Shaft that joins a robot's upper arm to its belt wheel. Positions are along the axis from the middle of the arm, in mm.

- Bearings 608 (bore 8, 7 wide, inner ring 12.5 outside): -28.5 to -21.5 and 33.3 to 40.3. One shaft end is fixed, the other bearing is spring-loaded.
- Arm: bore 10, from -6.35 to 6.35, with a 3 mm keyway.
- Wheel: bore 10, from 6.35 to 32.75, same keyway. Two screws also clamp it to the arm.
- Shims fill the room between wheel and bearing.
- Torque: 4.3 N m at every tip, reversing; 6.9 N m peak.
- Indoors, near water-based reagents.
- 180 a year.

Arm and wheel must stay in line and at a fixed place along the shaft. A collar of 12 from -21.5 to -6.35 does the second job: the bearing stops on one end and the arm on the other, and the wheel stops on the arm. At 12 the collar stays within the bearing's inner ring.

The shaft is turned from 303 stainless, which cuts freely and needs no plating, then ground. Journals of 8.005 press lightly into the bearings. The body of 9.97 slides into the 10 mm bores.

One key slot, 36.2 long and 1.8 deep, serves both arm and wheel, so their keyways line up by themselves.

If the clamping screws carried nothing, the peak torque would pass through the slotted section. Taking the largest circle that fits in it, 8.2, the shear is 16 x 6,900 / (π x 8.2³) = 64 MPa, which this steel bears.

CAD program (FreeCAD, mm):

```python
"""Drive shaft."""

import math
import FreeCAD as App
import Part
from FreeCAD import Vector

ARM_T = 12.7
CHEEK_A = -22
CHEEK_B = 35
BEARING_BORE = 8
BEARING_W = 7
SEAT_DEPTH = 6.5
SHAFT_D, SHAFT_PLAY, JOURNAL_D = 10, 0.03, BEARING_BORE + 0.005  # journals to k5
WAVE_H = 1.2
SHAFT_ENDS = (CHEEK_A - SEAT_DEPTH, CHEEK_B + SEAT_DEPTH - WAVE_H)
COLLAR_D = 12
KEY_W = 3
KEY_SUNK = 1.8
KEY_L = 36
KEY_ZS = (12.5,)


def section(profile):
    """Half the section of a round piece from its (diameter, z) points, for a revolve about Z."""
    points = [Vector(d / 2, 0, z) for d, z in profile]
    return Part.Face(Part.makePolygon(points + points[:1]))


SHAFT_BODY = (SHAFT_ENDS[0] + BEARING_W, SHAFT_ENDS[1] - BEARING_W)  # between the bearings
DRIVE_COLLAR = (SHAFT_BODY[0], -ARM_T / 2)  # the arm lies on it, and the wheel's hub on the arm


def shaft_half(end, collar):
    """From one end of a shaft to the near face of its collar."""
    s, body = math.copysign(1, collar - end), SHAFT_D - SHAFT_PLAY
    shoulder = end + s * BEARING_W
    seat = [(body - 0.6, shoulder), (body, shoulder + s * 0.3), (body, collar)] if collar != shoulder else []
    return [(0, end), (JOURNAL_D - 1, end), (JOURNAL_D, end + s * 0.5), (JOURNAL_D, shoulder), *seat, (COLLAR_D, collar)]


def keyway(x, z, length, width):
    """A round-ended slot along Z, centred on z, cut outwards from the plane at x."""
    r = width / 2
    low, high = z - length / 2 + r, z + length / 2 - r
    outline = Part.Wire([
        Part.LineSegment(Vector(x, r, low), Vector(x, r, high)).toShape(),
        Part.Arc(Vector(x, r, high), Vector(x, 0, high + r), Vector(x, -r, high)).toShape(),
        Part.LineSegment(Vector(x, -r, high), Vector(x, -r, low)).toShape(),
        Part.Arc(Vector(x, -r, low), Vector(x, 0, low - r), Vector(x, r, low)).toShape(),
    ])
    return Part.Face(outline).extrude(Vector(KEY_W, 0, 0))


collar = DRIVE_COLLAR
key = KEY_L
key_zs = KEY_ZS

profile = shaft_half(SHAFT_ENDS[0], collar[0]) + shaft_half(SHAFT_ENDS[1], collar[1])[::-1]
shaft = section(profile).revolve(Vector(0, 0, 0), Vector(0, 0, 1), 360)
for z in key_zs:
    shaft = shaft.cut(keyway(SHAFT_D / 2 - KEY_SUNK, z, key + 0.2, KEY_W))

result = shaft
Part.show(result)
```
